An axial fan at the rear of a spindle motor blows its cooling air out into the open. Fingers must be kept from the blades.

- The fan has a flange of 228 mm diameter, whose rear face is the datum. M5 screws pass through it at 45° on a 214 mm circle, into the housing in front.
- The blades turn 20 mm ahead of the datum. They run from a hub 88 mm across to tips 190 mm across.
- The flange lies in a recess 236 mm across, which is 8 mm deep behind the datum.
- No opening may be wider than 8 mm, and the air should pass as freely as that allows.
- The fan also runs while the spindle stands still, with people nearby.
- Coolant mist, 40 °C.
- Deburring is done in a trough that bends large panels thinner than 2 mm.
- 3,000 a year.

Eight millimetres is the limit, but ISO 13857 asks for 20 mm behind a slot that wide, and the blades are 20 mm away, with nothing to spare. For slots up to 6 mm it asks for 10 mm. So the slots are 6 mm.

They lie on six rings, with 3 mm of metal between rings and eight spokes of 5 mm. About 62% of the area swept by the blades stays open. The middle is a plain disc of 88 mm, since the fan's hub passes no air there. Four of the spokes point at the screws.

The guard is a flat disc of S235, laser cut in one pass with no bending or welding, then deburred and painted. At 2.5 mm it is thick enough for the deburring trough. It has the flange's diameter of 228 mm, so it drops into the recess, and its four 5.5 mm holes share the fan's own screws.

The part in CadQuery (millimetres):

```python
"""Finger guard."""

from math import cos, pi, radians, sin
import cadquery as cq

FAN_FLANGE_R = 114
FAN_PCD = 214
GUARD_T, GUARD_SLOT, GUARD_SPOKES, GUARD_SPOKE = 2.5, 6, 8, 5
GUARD_RINGS = [47 + 9 * i for i in range(6)]
CLEAR = {3: 3.4, 4: 4.5, 5: 5.5, 6: 6.6}


def circle_of(pcd, count=4, start=45):
    return [(pcd / 2 * cos(radians(a)), pcd / 2 * sin(radians(a))) for a in (start + i * 360 / count for i in range(count))]


def guard_arc(r):
    """Half the angle of a slot between two spokes."""
    return 180 / GUARD_SPOKES - (GUARD_SPOKE + GUARD_SLOT) / 2 / r * 180 / pi


def arc_slot(r):
    """A round-ended slot along the ring of radius r, centred on +x."""
    a = radians(guard_arc(r))
    h = GUARD_SLOT / 2
    ro, ri = r + h, r - h
    tip_x, tip_y = r * cos(a) - h * sin(a), r * sin(a) + h * cos(a)
    return (
        cq.Workplane("XY")
        .moveTo(ro * cos(a), -ro * sin(a))
        .threePointArc((ro, 0), (ro * cos(a), ro * sin(a)))
        .threePointArc((tip_x, tip_y), (ri * cos(a), ri * sin(a)))
        .threePointArc((ri, 0), (ri * cos(a), -ri * sin(a)))
        .threePointArc((tip_x, -tip_y), (ro * cos(a), -ro * sin(a)))
        .close()
        .extrude(GUARD_T)
    )


result = (
    cq.Workplane("XY")
    .circle(FAN_FLANGE_R)
    .pushPoints(circle_of(FAN_PCD))
    .circle(CLEAR[5] / 2)
    .extrude(GUARD_T)
)
for r in GUARD_RINGS:
    slot = arc_slot(r).val()
    slots = (
        cq.Workplane("XY")
        .polarArray(0, 180 / GUARD_SPOKES, 360, GUARD_SPOKES)
        .eachpoint(lambda loc: slot.moved(loc))
    )
    result = result.cut(slots)
```
